The die rail of a 12 ft press brake needs a level seat on the bed. Please design the part that forms it, 3,658 mm long; we build 40 a year.

Datum is the seat's surface, on the bend line. 90 mm below it ends the bed, an 80 mm S355 plate centred on that line. Two 50 mm S355 side frames have shoulders at the same height, flat from 40 to 53 mm behind the line. Bed and frames are welded, then machined together with the cylinders' seats, to which this one must be level.

Six M20 T-bolts (DIN 787, slot 22) hold the rail. They slide in from the end; heads are 35 x 35 x 14, length 120, and the nuts end 94 mm above datum. Two 12 mm dowels, 1,700 mm either side of the middle and 32 behind the line, reach 10 mm down. The rail shifts 3 mm forward and back, never lengthwise.

Load: 1,245 kN over the length.

The seat has to be level with surfaces elsewhere in the frame, so the bar is welded in first, and its top and T-slot are milled in the welded frame. S355 bar welds readily to plate of the same grade.

At 100 mm wide it leaves a 10 mm step on each side of the bed plate for the welds. Its rear 10 mm rests on the frames' shoulders, 3 mm short of where their flat ends.

The T-slot is open at both ends for the bolts. Its lips are 22 mm thick, which leaves 120 - 22 - 94 = 4 mm of bolt beyond each nut. The room below, 37 x 16 mm, clears the heads by 2 mm. Beside it 63 mm of steel carries the load: 1,245,000 / (3,658 x 63) = 5.4 N/mm².

Two short cross slots, 12.2 x 19 mm and 11 deep, let the dowels move 3.5 mm each way but hold the rail lengthwise. Top and slot stay bare; the outer edges have 0.5 mm chamfers.

The model, in OpenSCAD:

```openscad
// Bed table. The machined bar on the bed plate and the frames' shoulders, with a T-slot 22 for the die rail's bolts.

$fn = 96;
eps = 0.01;

PLATE_BREAK = 0.5;
LENGTH = 3658;
TABLE_W = 100;
TABLE_H = 90;
// T-slot 22
SLOT_W = 22;
SLOT_ROOM = 37;
SLOT_LIP = 22;
SLOT_FLOOR = 38;
RAIL_SHIFT = 3;
RAIL_PINS = [[-1700, 32], [1700, 32]];
RAIL_PIN_D = 12;
RAIL_PIN_OUT = 10;
PIN_SLOT = [RAIL_PIN_D + 0.2, RAIL_PIN_D + 2 * RAIL_SHIFT + 1, RAIL_PIN_OUT + 1];

// A centred block with all its edges broken.
module broken_block(size, b = PLATE_BREAK) {
    hull() {
        cube(size - [0, 2 * b, 2 * b], center = true);
        cube(size - [2 * b, 0, 2 * b], center = true);
        cube(size - [2 * b, 2 * b, 0], center = true);
    }
}

// A channel along the whole bar, centred on x, its edges broken at both ends.
module channel(w, h, b = PLATE_BREAK) {
    flare = b + eps;
    cube([LENGTH + 2 * eps, w, h], center = true);
    for (side = [0, 1])
        mirror([side, 0, 0])
            translate([LENGTH / 2 - b, 0, 0])
                rotate([90, 0, 90])
                    linear_extrude(height = flare, scale = [(w + 2 * flare) / w, (h + 2 * flare) / h])
                        square([w, h], center = true);
}

module pin_slot() {
    travel = PIN_SLOT[1] - PIN_SLOT[0];
    translate([0, 0, -PIN_SLOT[2]])
        linear_extrude(height = PIN_SLOT[2] + 1)
            hull()
                for (y = [-travel / 2, travel / 2])
                    translate([0, y])
                        circle(d = PIN_SLOT[0]);
}

difference() {
    translate([0, 0, -TABLE_H / 2])
        broken_block([LENGTH, TABLE_W, TABLE_H]);

    // the slot's mouth is centred on the top face and reaches into the room below
    channel(SLOT_W, 2 * (SLOT_LIP + 1));
    translate([0, 0, -(SLOT_FLOOR + SLOT_LIP) / 2])
        channel(SLOT_ROOM, SLOT_FLOOR - SLOT_LIP);

    // the rail's dowels run in these while it is centred
    for (at = RAIL_PINS)
        translate(at)
            pin_slot();
}
```
